The wooden drawer front of a premium coffee mill gets a small ornament in each of the four quarters round its pull. This piece is that ornament. Sizes are from the middle of the pull, on the face of the wood.
- A round brass plate, 18 mm across, covers the middle.
- A carved frame surrounds it, 40.9 mm wide and 24.4 high inside.
- The four should look symmetrical, left to right and top to bottom.
- Hands brush over it daily, so it must not catch or lift.
- No load, and no contact with coffee.
- Four a mill, so 800 a year, with no money for press dies.

Eight hundred a year without a die suggests bent wire: 0.9 mm C260 brass, glued into a groove in the front. The wire lies with its middle on the wood's face, so half is sunk for the glue and half shows as a smooth round line that does not catch along its length. Its ends would if they were cut square: each would stand 0.45 mm above the wood with a sharp edge. So both are rounded to a 0.45 mm radius, with a cup burr, before the wire is glued in.

Lying flat, with the same section on both faces, one shape serves all four quarters when it is turned over or round. So there is only one bending program.

The line starts 4.6 mm to the side and 8.5 mm up, and its round end clears the plate by 0.2 mm. It follows a 7 mm arc, runs straight for 6.2 mm, then curls back through arcs of 3.2 and 2.5 mm radius. The tightest is nearly three wire diameters, which soft brass takes without cracking. The curl reaches 19.4 mm out, 1 mm inside the frame.

The model, in FreeCAD:

```python
"""Scroll."""

import math

import FreeCAD as App
import Part
from FreeCAD import Vector

SCROLL_WIRE = 0.9
SCROLL_START = (4.6, 8.5)
SCROLL_RUN, SCROLL_CREST, SCROLL_CURL, SCROLL_TIP = 6.2, (7, -38), (3.2, 140), (2.5, 100)  # a straight; arcs as (radius, angle)


def chord(radius, angle, heading):
    """Step from the start to the end of an arc that sets off at heading."""
    length = 2 * radius * math.sin(math.radians(abs(angle) / 2))
    direction = math.radians(heading + angle / 2)
    return Vector(length * math.cos(direction), length * math.sin(direction), 0)


def arc(start, radius, angle, heading):
    mid = start + chord(radius, angle / 2, heading)
    end = start + chord(radius, angle, heading)
    return Part.Arc(start, mid, end).toShape(), end


def scroll_line():
    slope = SCROLL_CREST[1]
    direction = math.radians(slope)
    crest, p1 = arc(Vector(*SCROLL_START, 0), *SCROLL_CREST, 0)
    p2 = p1 + Vector(math.cos(direction), math.sin(direction), 0) * SCROLL_RUN
    run = Part.LineSegment(p1, p2).toShape()
    curl, p3 = arc(p2, *SCROLL_CURL, slope)
    tip, p4 = arc(p3, *SCROLL_TIP, slope + SCROLL_CURL[1])
    return Part.Wire([crest, run, curl, tip]), p4


d = SCROLL_WIRE

start = Vector(*SCROLL_START, 0)
line, end = scroll_line()
heading = math.radians(SCROLL_CREST[1] + SCROLL_CURL[1] + SCROLL_TIP[1])

profile = Part.Wire([Part.Circle(start, Vector(1, 0, 0), d / 2).toShape()])
scroll = line.makePipeShell([profile], True, False)

# Half a ball on each end, so that no sharp edge stands above the wood
for point, normal in (
    (start, Vector(-1, 0, 0)),
    (end, Vector(math.cos(heading), math.sin(heading), 0)),
):
    scroll = scroll.fuse(Part.makeSphere(d / 2, point, normal, 0, 90, 360))

result = scroll.removeSplitter()
Part.show(result)
```
